Wearing cup between a hardened steel ball and an aluminium socket, in a joint that swings constantly on a pick robot.

Datum: the ball's centre, with the opening upward.
- Ball: 16 mm, its stud leaving through the opening.
- Socket bore: 19 H7, from 2 above the centre to 6.5 below, then 13 across down to 9.5 below. Behind that a 3 mm hole takes a punch.
- 140 N of spring force seats the ball straight down.
- The rod's load, up to 1,100 N, acts sideways, square to the opening, and must not drive the ball out.
- No lubricant, no boot, some dust and splashes.
- Replaced on site by hand; 1,200 a year for new machines.

Acetal runs dry on hardened steel and turns cleanly, with cup and outside in one chucking so that they are concentric.

A sideways load climbs out of a shallow cup. This one is a full half sphere and runs on as a straight wall for 1.7 above the centre, with a 0.3 lead-in, so the load meets a square wall. Only a band just below the centre bears it, since pressure lower down lifts the ball and the springs hold no more than 140 N. Even pressure on a band 1.3 high lifts with just that: 1,100/(16 x 1.3) = 53 MPa. Acetal yields at about 65 MPa, so the cup stands the peak load, but with little to spare.

The outside is 19.08, an 0.08 press that holds the liner without glue. Pressing shrinks the cup, so it is cut at 16.12 and should close to about 0.04 of play. The stepped foot enters the 13 bore with 0.1 of room all round. Under the ball's pole a flat 5 mm relief leaves a 1.4 floor, and the punch pushes on that.

The model, in CadQuery:

```python
"""Liner. The ball's centre is the origin, and the cup opens upward"""

import math

import cadquery as cq

LEAD_IN = 0.5
BALL_D = 16
SOCKET_FACE = 2
LINER_D, LINER_DEEP, LINER_STEP_D, LINER_STEP_DEEP, LINER_HOLE, LINER_PRESS, BALL_PLAY = 19, 6.5, 13, 9.5, 5, 0.08, 0.12  # the press closes the cup to 0.04 of play
LINER_FLOOR = 1.4  # for the punch that ejects it
CUP_LEAD_IN = 0.3

CUP_R = (BALL_D + BALL_PLAY) / 2

outer, step, top = (LINER_D + LINER_PRESS) / 2, LINER_STEP_D / 2 - 0.1, SOCKET_FACE
liner = (
    cq.Workplane("XZ")
    .polyline([
        (0, -CUP_R), (0, -LINER_STEP_DEEP), (step, -LINER_STEP_DEEP), (step, -LINER_DEEP), (outer - LEAD_IN, -LINER_DEEP), (outer, LEAD_IN - LINER_DEEP),
        (outer, top), (CUP_R + CUP_LEAD_IN, top), (CUP_R, top - CUP_LEAD_IN), (CUP_R, 0),
    ])
    .threePointArc((CUP_R * math.sqrt(0.5), -CUP_R * math.sqrt(0.5)), (0, -CUP_R))
    .close()
    .revolve(360, (0, 0), (0, 1))
)
hole = cq.Workplane("XY").circle(LINER_HOLE / 2).extrude(-(LINER_STEP_DEEP - LINER_FLOOR))

result = liner.cut(hole)
```
